A gripper servo with 1.08 N m of stall torque drives a toothed sector through this gear, which should double its torque. The sector has 36 teeth of module 1.5 at 20°, is 7.5 mm thick, swings 40°, and its axis is 40.5 mm away; counted from the outer face of the servo's horn, it reaches from 4.5 mm toward the servo to 3 mm away from it. The horn is a 20 mm disc, 2.5 mm thick, with four M3 threads on a 14 mm circle and a 5.7 mm screw head at its centre, the servo's nose ends 5.5 mm behind the horn's face, and 30 gears a year are needed for indoor use.

Half the sector's teeth gives 18, with a 27 mm pitch circle, just large enough to go round the horn. So the gear is a cup: a 20.2 mm bore, 4.5 mm deep, takes the horn, and 3 mm of floor is screwed to it. The teeth then stand level with the shaft's spline. A plain gear screwed under the horn would meet only 3 mm of the sector's width and hang its load further out on the shaft.

Only seven teeth are cut. The sector's 40° turns the pinion 80°, which is four pitches, and the rest keep it in mesh at both ends.

Stall puts 1.08 / 0.0135 = 80 N on a tooth, or 80 / (7.5 × 1.5 × 0.31) = 23 MPa at its root, softened by 0.6 mm fillets. It is printed solid in PLA, lying flat, so this bending runs along the layers. The wall under the roots is 1.5 mm. Floor and horn back the teeth over 5.5 mm of their width; the last 2 mm, toward the servo, have only the wall behind them. If those carried nothing, the root would see 80 / (5.5 × 1.5 × 0.31) = 31 MPa, still below the 50 MPa or so that solid PLA bears along its layers.

CAD program (FreeCAD, mm):

```python
"""Pinion. A toothed cup round the horn; origin on the horn's face."""

import FreeCAD as App
import Part
from FreeCAD import Vector
from math import atan2, cos, degrees, radians, sin, sqrt

SLIP = 0.2  # play of a printed pilot
M3_HOLE = 3.4
SLEEVE_EDGE = 0.3
HORN_D = 20
HORN_PCD = 14
HORN_FACE = 15
CENTRE_HOLE = 6.5  # round the head of the horn's centre screw
PALM_Z = -30
PALM_T = 10
SEAT_T = 8
SEAT_Z = PALM_Z + PALM_T + SEAT_T
MODULE, PRESSURE_ANGLE, BACKLASH, ROOT_FILLET = 1.5, 20, 0.3, 0.6
PINION_TEETH = 18
PINION_SPAN = (-5, 1)
GEAR_T = 7.5


def polar(r, angle, start=Vector(0, 0, 0)):
    return start + Vector(r * cos(radians(angle)), r * sin(radians(angle)), 0)


HORN_HOLES = [polar(HORN_PCD / 2, 90 * k) for k in range(4)]


def rims(edges, d):
    """The circular edges of that diameter."""
    return [e for e in edges if isinstance(e.Curve, Part.Circle) and abs(2 * e.Curve.Radius - d) < 1e-4]


def gear(teeth, first, span):
    """An involute wheel with a tooth at the angle first; only the teeth of span stand on its root circle."""
    pitch_r, step = MODULE * teeth / 2, 360 / teeth
    base_r, root_r, tip_r = pitch_r * cos(radians(PRESSURE_ANGLE)), pitch_r - 1.25 * MODULE, pitch_r + MODULE

    def roll(r):
        t = sqrt(max((r / base_r) ** 2 - 1, 0))
        return t - atan2(t, 1)

    def half(r):
        return step / 4 + degrees(roll(pitch_r) - roll(r) - BACKLASH / 4 / pitch_r)

    def arc(points):
        return Part.Arc(*points).toShape()

    foot_r = sqrt(root_r**2 + 2 * root_r * ROOT_FILLET)  # where the root's fillet meets the flank
    toe = half(foot_r) + degrees(atan2(ROOT_FILLET, foot_r))  # where it meets the root circle
    radii = [base_r, pitch_r, tip_r]
    angles = [first + k * step for k in range(span[0], span[1] + 1)]
    ends = [(angles[0], -1), (angles[-1], 1)]

    def flank(a, side):
        """One side of the tooth at the angle a, from the tip down to the root circle."""
        angle = a + side * half(foot_r)
        base = polar(base_r, a + side * half(base_r))
        involute = arc([polar(r, a + side * half(r)) for r in radii])
        if (a, side) in ends:
            return [involute, Part.LineSegment(polar(root_r, angle), base).toShape()]
        foot = polar(foot_r, angle)
        centre = polar(root_r + ROOT_FILLET, a + side * toe)
        middle = polar(ROOT_FILLET, a + side * ((toe + half(foot_r)) / 2 - 135), centre)
        return [
            involute,
            Part.LineSegment(foot, base).toShape(),
            arc([foot, middle, polar(root_r, a + side * toe)]),
        ]

    edges = []
    for a in angles:
        edges += reversed(flank(a, -1))
        edges.append(arc([polar(tip_r, a + side * half(tip_r)) for side in (-1, 0, 1)]))
        edges += flank(a, 1)
        if a != angles[-1]:
            edges.append(arc([polar(root_r, a + turn) for turn in (toe, step / 2, step - toe)]))
    # the toothless rest of the root circle
    start, end = angles[-1] + half(foot_r), angles[0] - half(foot_r) + 360
    edges.append(arc([polar(root_r, angle) for angle in (start, (start + end) / 2, end)]))
    return Part.Face(Part.Wire(edges))


web = SEAT_Z - HORN_FACE - PALM_Z
top = GEAR_T - web

wheel = gear(PINION_TEETH, 0, PINION_SPAN)
wheel.translate(Vector(0, 0, -web))
pinion = wheel.extrude(Vector(0, 0, GEAR_T))

pinion = pinion.cut(Part.makeCylinder(HORN_D / 2 + SLIP / 2, top))
pinion = pinion.cut(Part.makeCylinder(CENTRE_HOLE / 2, GEAR_T, Vector(0, 0, -web)))

mouth = max(rims(pinion.Edges, HORN_D + SLIP), key=lambda e: e.Curve.Center.z)
pinion = pinion.makeChamfer(SLEEVE_EDGE, [mouth])

for hole in HORN_HOLES:
    pinion = pinion.cut(Part.makeCylinder(M3_HOLE / 2, GEAR_T, hole - Vector(0, 0, web)))

result = pinion
Part.show(result)
```
